A stabiliser arm folds through 84° on a nearly upright pin between two lugs on a chassis. The lugs are 12 mm thick with 25 mm reamed holes, and their inner faces are 61 mm apart; the arm's boss between them is 60 mm long and has a plain bush at each end, 25 mm in bore and 25 mm long, flush with its faces. When the machine leans, the floor pushes up with 4.7 kN at 771 mm from the pin's axis; the arm is folded by hand several times a day in site dust, the pin must come out for service, and we need 160 a year.

The push makes a moment of 4.7 × 0.771 = 3.6 kN·m, which the two bushes pass to the pin as a couple of about 103 kN over their 35 mm spacing. With that load spread along each bush, bending in the pin peaks near 0.62 kN·m. On 25 mm diameter that is about 405 MPa. S355 would yield, so the pin is quenched and tempered 42CrMo4.

It is ground to 24.95 mm, a close running fit, and hard chromed against dust and rust. Its 86 mm length covers both lugs, 85 mm over their outer faces, with 1 mm of end play so that end washers don't clamp the lugs.

Each end is faced, chamfered 1 mm as a lead-in and tapped M10, 20 mm deep, for a washer and screw. Either end can then be undone, and the pin driven out from the side with more room. The threads lie on the axis, where they take hardly anything from the bending strength.

The part in FreeCAD (millimetres):

```python
"""Hinge pin."""

import FreeCAD as App
import Part
from FreeCAD import Vector
from math import radians, tan

RUN = 0.05
END_PLAY = 1
PITCH = {3: 0.5, 4: 0.7, 5: 0.8, 6: 1, 8: 1.25, 10: 1.5, 12: 1.75, 16: 2}
PIN_SCREW = 10
HINGE_PIN = 25
HINGE_GAP = 30.5
HINGE_LUG_T = 12


def tapped(shape, d, depth, *at):
    """Blind threads: the tap drill goes three pitches further and leaves its point."""
    core, bottom = (d - PITCH[d]) / 2, depth + 3 * PITCH[d]
    point = core * tan(radians(31))
    thread = Part.makeCylinder(d / 2, depth, Vector(0, 0, -depth))
    drill = Part.makeCylinder(core, bottom - depth, Vector(0, 0, -bottom))
    tip = Part.makeCone(0, core, point, Vector(0, 0, -bottom - point))
    hole = thread.multiFuse([drill, tip])
    for place in at:
        shape = shape.cut(hole.transformed(place.toMatrix()))
    return shape


def ends(length):
    """The two end faces of a pin that is centred on the origin, looking outward."""
    return [App.Placement(Vector(), App.Rotation(Vector(1, 0, 0), turn))
            * App.Placement(Vector(0, 0, length / 2), App.Rotation())
            for turn in (0, 180)]


def rod(d, length, edge=1):
    """A bar centred on the origin, with a lead-in at each end."""
    bar = Part.makeCylinder(d / 2, length, Vector(0, 0, -length / 2))
    return bar.makeChamfer(edge, [e for e in bar.Edges if isinstance(e.Curve, Part.Circle)])


d = HINGE_PIN
grip = 2 * (HINGE_GAP + HINGE_LUG_T)
tapped_ends = 2

part = rod(d - RUN, grip + END_PLAY)
part = tapped(part, PIN_SCREW, 2 * PIN_SCREW, *ends(grip + END_PLAY)[:tapped_ends])

result = part
Part.show(result)
```
